A welding table needs a plate along each long side, to stiffen the top and to take tooling. The datum is the middle of its upper edge, which meets the underside of a 10 mm top measuring 1200 x 900 mm. Three rows of tooling go down the side, 50 mm apart and the first 25 mm below the working surface; columns are also at 50 mm pitch, the outermost 25 mm from the table's corners. Shanks are 15.9 mm and need 16.0 to 16.2 mm holes. Ribs meet the inner face at x = ±150 and ±400 with tongues 8 mm high, 6 mm wide and 4 mm long, centred 50 mm below the datum. Leg brackets are welded on between 78 and 90 mm below it. The short side plates butt against the inner face at both ends. The plate carries about 4,900 N spread between legs at x = ±510. 600 are needed a year.

Laser-cut S355 suits a flat plate full of holes, with no dies to pay for. It is 1200 mm long, so it covers the ends of the short side plates, and 140 mm high, which leaves 25 mm below the lowest row.

Thickness is 10 mm. As a beam on its own, cut by a column of holes, it sees 4,900 x 1,020 / 8 / 20,000 = 31 MPa, so strength is no concern; the depth is what keeps the table stiff.

The 72 holes are 16 mm, in rows 15, 65 and 115 mm below the upper edge. The leg brackets fall between the second and third rows and block neither. Outer mouths are countersunk to 18 mm.

Four blind holes of 10.2 mm on the inner face take the rib tongues, which are 10 mm across the diagonal. They are 4.5 mm deep, so the tongues never bottom and the rib ends can seat. The plate is oiled, not painted.

CAD program (build123d, mm):

```python
"""Long apron."""

from math import radians, tan
from build123d import *

DRILL_POINT = radians(118 / 2)
LENGTH = 1200
PLATE_T, SIDE_H = 10, 150
PITCH, HOLE_D, SINK_D = 50, 16, 18
APRON_H = SIDE_H - PLATE_T
RIB_H = 100
CROSS_RIB_X, LONG_RIB_Y = (-400, -150, 150, 400), (-250, 0, 250)
SPIGOT_HOLE_D, SPIGOT_HOLE_L = 10.2, 4.5


def drilled(d, depth):
    """The room that a twist drill leaves below the origin: depth at full size, and its point."""
    with BuildPart() as hole:
        with BuildSketch(Plane.XZ):
            Polygon((0, -depth - d / 2 / tan(DRILL_POINT)), (d / 2, -depth), (d / 2, 0), (0, 0), align=None)
        revolve()
    return hole.part


LONG_APRON_SPIGOTS, SHORT_APRON_SPIGOTS = ([(x, -RIB_H / 2) for x in ribs] for ribs in (CROSS_RIB_X, LONG_RIB_Y))
length = LENGTH
side = LENGTH
spigots = LONG_APRON_SPIGOTS

with BuildPart() as plate:
    Box(length, APRON_H, PLATE_T, align=(Align.CENTER, Align.MAX, Align.MIN))
    with Locations((0, PLATE_T - SIDE_H / 2, PLATE_T)), GridLocations(PITCH, PITCH, side // PITCH, SIDE_H // PITCH):
        CounterSinkHole(HOLE_D / 2, SINK_D / 2, PLATE_T, 90)
    with Locations(spigots):
        add(drilled(SPIGOT_HOLE_D, SPIGOT_HOLE_L), rotation=(180, 0, 0), mode=Mode.SUBTRACT)

result = plate.part
```
